Three planet gears turn on pins that stick out of a drive's output piece. Something must hold the pins' far ends, or they bend. That is your part, 120 a year.

Take z 0 at the drive's mounting face, with the motor toward minus. The output piece ends in a flat face at z −12, with M4 threads on a 50 circle at 30°, 150° and 270°; M4 x 30 screws come from behind. The pins are 8 mm, on a 37.8 circle at 90°, 210° and 330°, and end at z −32.2. The planets are 31 across the tips and 14 wide, with a 0.38 thrust plate on each side. The sun between them is 9.6 across.

The fixed gear ring round it all has a 66.2 bore at the teeth, and 70 behind z −26.7. The rotor's rear bearing, 21 x 4, comes in from behind, to z −28. It sits on the rotor hub's neck, which is 16.4 across behind it; the hub's web starts at z −45. Grease must stay with the gears. Output torque peaks at 150 N m.

A disc holds the pins and three posts carry it, all in one piece of 7075, milled. Separate posts would add joints just where stiffness counts.

The posts are 15 long: 14 for the planets and 1 for thrust plates and play. They are 12 across, which leaves 1.1 mm to the planets' tips. If the disc takes half the torque, each post carries 75 / (3 × 0.025) = 1 kN. Over 15 mm, held at both ends, that bends it to about 45 MPa round its 4.5 screw hole.

The disc is 5 thick and 69.6 across. It runs 0.2 mm inside the ring, so it also shuts the grease room.

Its pin holes are 8.03, a sliding fit, because the disc goes on after the pins are fixed at their other end. The bearing's seat is 21.02, for retaining compound, and open to the rear, with a 1 mm lip in front. The screw heads stand behind the disc, where there is room.

The model, in CadQuery:

```python
"""Large carrier plate. Three posts stand between the planets; the disc holds the pins' far ends. Behind a single stage it also holds the rotor's rear bearing, and keeps the grease in."""

import math
import cadquery as cq

PLANET_ANGLES = (90, 210, 330)
POST_ANGLES = (30, 150, 270)
BONDED = 0.02  # play in a seat that takes retaining compound
LEAD_IN = 0.4
CLEAR = {2: 2.2, 2.5: 2.9, 3: 3.4, 4: 4.5, 5: 5.5, 6: 6.6, 8: 9}


class DriveSize:
    """The sizes of one family of drives, and the levels that follow from them."""

    sunk, cage = 0, 5

    def __init__(self, module, face, sun, planet, bearing, nut, rear, needle, post, post_circle, post_d):
        self.module, self.face, self.sun, self.planet = module, face, sun, planet
        self.bearing, self.nut, self.rear, self.needle = bearing, nut, rear, needle
        self.post, self.post_circle, self.post_d = post, post_circle, post_d
        self.ring = self.sun + 2 * self.planet
        self.wall_z = -self.sunk - self.bearing[2]
        self.nut_z = self.wall_z - self.nut[1]
        self.carrier_z = self.nut_z - 0.5
        self.plate_z = self.carrier_z - self.face - 1
        self.cage_z = self.plate_z - self.cage
        self.planet_circle = self.module * (self.sun + self.planet)
        self.ring_bore = round(self.module * (self.ring + 3), 1)


LARGE = DriveSize(module=0.7, face=14, sun=11, planet=43,
                  bearing=(60, 76, 8), nut=(67, 3.5, 0.75), rear=(15, 21, 4), needle=(8, 12, 10),
                  post=4, post_circle=50, post_d=12)


def polar(radius, angle):
    return radius * math.cos(math.radians(angle)), radius * math.sin(math.radians(angle))


def planet_points(s):
    return [polar(s.planet_circle / 2, angle) for angle in PLANET_ANGLES]


def post_points(s):
    return [polar(s.post_circle / 2, angle) for angle in POST_ANGLES]


s = LARGE

# open to the rear, since the bearing comes in on the rotor's hub
seat = cq.Workplane("XY", origin=(0, 0, s.cage_z)).circle((s.rear[1] + BONDED) / 2).extrude(s.rear[2])

plate = (
    cq.Workplane("XY", origin=(0, 0, s.cage_z))
    .circle((s.ring_bore - 0.4) / 2)
    .extrude(s.cage)
    .faces(">Z")
    .workplane(origin=(0, 0, s.plate_z))
    .pushPoints(post_points(s))
    .circle(s.post_d / 2)
    .extrude(s.face + 1)
    .faces(">Z")
    .workplane(origin=(0, 0, s.carrier_z))
    .pushPoints(post_points(s))
    .hole(CLEAR[s.post])
    .pushPoints(planet_points(s))
    .hole(s.needle[0] + 0.03)
    .pushPoints([(0, 0)])
    .hole(s.rear[1] - 1.5)
    .cut(seat)
    .faces("<Z")
    .edges(cq.selectors.RadiusNthSelector(-2))  # the seat's mouth, second only to the rim
    .chamfer(LEAD_IN)
)

result = plate
```
